- Needed: 8,000 a year, two per pipe cutter.
- A pair of these carries tube of 41 to 90 mm while a cutting wheel presses from the other side and the tool is swung round.
- It turns on a fixed, hardened dowel of 4.008 mm, between two walls 26 mm apart. The datum is the plane midway between them, where the wheel cuts.
- The worst load is 1.8 kN, radial, in that plane.
- The pocket's wall is 13 mm from the dowel's centre.
- An old flare standing 2 mm proud must find room beside the cut, on the +z side, with no more than 5 mm of sound tube lost.
- Grit, water and occasional oil.

This is a slow, heavily pressed roller that meets grit, so it is bearing steel 100Cr6, turned, hardened and ground on the outside.

A diameter of 22 mm leaves 2 mm to the pocket's wall for chips. The length of 25 mm leaves 1 mm of end play. The reamed bore is 4.1 mm, which gives the dowel about 0.1 mm of running play.

The flare groove is 5 mm wide and runs from 3 to 8 mm beside the cutting plane. With the roller floated to one side the loss is still about 3.5 mm. It is 4 mm deep, twice the flare, and leaves a 14 mm neck with 5 mm of steel round the bore. The plain land under the wheel stays whole, so the tube is backed where it is pressed.

A ring groove 1 mm wide runs 4.5 mm to the other side. The outer end edges have 0.5 mm chamfers.

CAD program (FreeCAD, mm):

```python
"""Large roller."""

import FreeCAD as App
import Part
from FreeCAD import Vector

EDGE = 0.5  # chamfers
POCKET_W = 26
PIN_PLAY = 0.1
DOWEL_D = 4
ROLLER_L = POCKET_W - 1
LARGE_D = 22
FLARE_Z, FLARE_W, FLARE_R = 5.5, 5, 0.8  # groove for a tube's flare
LARGE_NECK = 14
RING_Z, RING_R = -4.5, 0.5  # narrow groove of the large rollers


def circles(shape):
    return [e for e in shape.Edges if isinstance(e.Curve, Part.Circle)]


def roller(diameter, neck):
    bottom = Vector(0, 0, FLARE_Z - FLARE_W / 2)
    groove = Part.makeCylinder(diameter, FLARE_W, bottom).cut(
        Part.makeCylinder(neck / 2, FLARE_W, bottom)
    )
    inner = [e for e in circles(groove) if e.Curve.Radius < diameter / 2]
    groove = groove.makeFillet(FLARE_R, inner)

    end = Vector(0, 0, -ROLLER_L / 2)
    body = Part.makeCylinder(diameter / 2, ROLLER_L, end)
    body = body.makeChamfer(EDGE, circles(body))
    hole = Part.makeCylinder((DOWEL_D + PIN_PLAY) / 2, ROLLER_L, end)
    return body.cut(groove).cut(hole)


ring = Part.makeTorus(LARGE_D / 2, RING_R, Vector(0, 0, RING_Z))

result = roller(LARGE_D, LARGE_NECK).cut(ring)
Part.show(result)
```
